Everything below a drone's four vibration dampers hangs on this plate: the motor that pans the camera, and the camera's gimbal under it. Datum: the pan axis.

- Dampers: 12 mm necks at x = ±84, y = ±68, reaching down from above. Each neck is 4 mm long, between a 20 mm shoulder above the plate and a soft 16 mm lip that buttons through and holds it from below.
- Pan drive: a round unit 72 mm across, against the underside. A boss 21.94 mm across and 2 mm high centres it. It has four M3 threads at x = ±13.4, y = ±30.1, and its screws enter from above. Cables come up through its middle.
- The pan axis must stay true to the dampers' pattern, or the camera hangs off balance.
- Load: 2.6 kg at 10 g; pan torque up to 1.4 N m.
- Open to the weather. 100 pieces yearly.

Only five places need metal, the four dampers and the drive, so the plate is a cross: a hub of 80 mm diameter, four 16 mm arms and an eye of 26 mm at each end.

A 10 g landing puts 64 N on each eye, 68 mm out from the hub. In 4 mm sheet that bends the arm to about 100 MPa. In 2 mm it would be about 410, beyond the 276 MPa yield of 6061-T6. Where the arms meet the hub, 12 mm fillets ease the corners.

The outline is laser-cut. The holes that set the axis are not left to the laser: the 22 mm centre hole is reamed in a jig, and the dampers' and screws' holes are drilled in the same jig. The centre hole takes the drive's boss and passes the cables. The plate is tumbled and anodised.

CAD program (OpenSCAD, mm):

```openscad
// Lower damping plate.

$fn = 96;

eps = 0.01;
SIDES = [-1, 1];
CLEAR_3 = 3.4;  // clearance hole
DAMPERS = [for (t = SIDES, s = SIDES) [s * 84, t * 68]];
LOWER_PLATE_T = 4;
DAMPER_NECK = 12;
DRIVE_PILOT = 22;
DRIVE_SCREWS = [for (s = SIDES, t = SIDES) [s * 33 * sin(24), t * 33 * cos(24)]];

// A hub with four arms that end in eyes at the dampers.
module cross_outline(hub, arm, eye) {
    // Round the inner corners between hub and arms
    offset(r = -12) offset(delta = 12) {
        circle(hub);
        for (i = [2, 3]) {
            p = DAMPERS[i];
            rotate(atan2(p.y, p.x))
                square([2 * norm(p), arm], center = true);
        }
    }
    for (p = DAMPERS)
        translate(p) circle(eye);
}

module hole(d) {
    translate([0, 0, -eps])
        cylinder(d = d, h = LOWER_PLATE_T + 2 * eps);
}

difference() {
    linear_extrude(LOWER_PLATE_T)
        cross_outline(40, 16, 13);
    hole(DRIVE_PILOT);
    for (p = DAMPERS)
        translate(p) hole(DAMPER_NECK);
    for (p = DRIVE_SCREWS)
        translate(p) hole(CLEAR_3);
}
```
